We need the lower end of an upright steam chamber in which water is boiled. Heights count from the lower edge of the chamber's shell, radii from its axis.

- Shell: 400 mm inside, 2 mm wall. The inner faces should meet flush.
- Heater plate: a disc 160 mm across and 12 mm thick, on the axis, its top 79.7 mm below the shell's edge. It carries the drain, so all water must run to it.
- Three legs of 4 mm sheet stand radially at 60°, 180° and 300°. They meet the underside from radius 155 to 200 mm and push up with as much as 600 N each.
- Heaters reach out to radius 170 mm at 45 mm above the plate. Stay clear of them.

Steam and water reach 134 °C. The safety valve opens at 2.6 bar, and every vessel is tested at 3.9 bar. No copper alloy may touch the water. Make 600 a year.

Pressure decides the shape. A flat 3 mm disc, held at its edge, would see about 0.75 × 0.39 × (200 / 3)² = 1300 MPa in the test. So the bottom is dished: a crown of 400 mm radius runs into a 40 mm knuckle. With the knuckle's factor of 1.54 the stress in the test is 0.39 × 400 × 1.54 / (2 × 3) = 40 MPa, against a yield of about 205 MPa for 304.

It is spun from a 3 mm disc, since press tools would hardly pay at 600 a year. The disc is clamped through its centre hole. That hole is 160.2 mm wide and takes the heater plate with 0.1 mm all round for welding. A narrow flat surrounds it, level with the plate's top, and from there the crown only rises, so water drains inward.

A straight skirt 12 mm high puts the shell's butt weld on a plain cylinder, clear of the knuckle. The inside is 400 mm, flush with the shell; the extra millimetre of wall lies outside.

CAD program (CadQuery, mm):

```python
"""Bottom. Its origin lies on the axis, level with the heater plate's top, 79.7 below the shell's edge. The constants in _Z are heights above the ground."""

from math import asin, cos, pi, sin, sqrt
import cadquery as cq

BORE_R = 200
SHELL_Z = 270
HEAD_T, CROWN_R, KNUCKLE_R, SKIRT, HEAD_FLAT = 3, 400, 40, 12, 88  # torispherical bottom
KNUCKLE_Z = SHELL_Z - SKIRT
CROWN_Z = KNUCKLE_Z + sqrt((CROWN_R - KNUCKLE_R) ** 2 - (BORE_R - KNUCKLE_R) ** 2)
FLOOR_Z = CROWN_Z - sqrt(CROWN_R**2 - HEAD_FLAT**2)
PLATE_D = 160


def head_skin(t):
    """The bottom's section from the centre hole to the rim, t outside its inner face."""
    slope = asin((BORE_R - KNUCKLE_R) / (CROWN_R - KNUCKLE_R))
    flat = (sqrt((CROWN_R + t) ** 2 - (CROWN_Z - FLOOR_Z + t) ** 2), -t)

    def crown(a):
        return ((CROWN_R + t) * sin(a), CROWN_Z - FLOOR_Z - (CROWN_R + t) * cos(a))

    crown_mid = crown((asin(flat[0] / (CROWN_R + t)) + slope) / 2)
    knuckle = crown(slope)
    a = (slope + pi / 2) / 2
    knuckle_mid = (
        BORE_R - KNUCKLE_R + (KNUCKLE_R + t) * sin(a),
        KNUCKLE_Z - FLOOR_Z - (KNUCKLE_R + t) * cos(a),
    )
    return [
        (PLATE_D / 2 + 0.1, -t),
        flat,
        crown_mid,
        knuckle,
        knuckle_mid,
        (BORE_R + t, KNUCKLE_Z - FLOOR_Z),
        (BORE_R + t, SHELL_Z - FLOOR_Z),
    ]


inner, outer = head_skin(0), head_skin(HEAD_T)
bottom = (
    cq.Workplane("XZ")
    .moveTo(*inner[0])
    .lineTo(*inner[1])
    .threePointArc(inner[2], inner[3])
    .threePointArc(inner[4], inner[5])
    .lineTo(*inner[6])
    .lineTo(*outer[6])
    .lineTo(*outer[5])
    .threePointArc(outer[4], outer[3])
    .threePointArc(outer[2], outer[1])
    .lineTo(*outer[0])
    .close()
    .revolve(360, (0, 0, 0), (0, 1, 0))
)

result = bottom
```
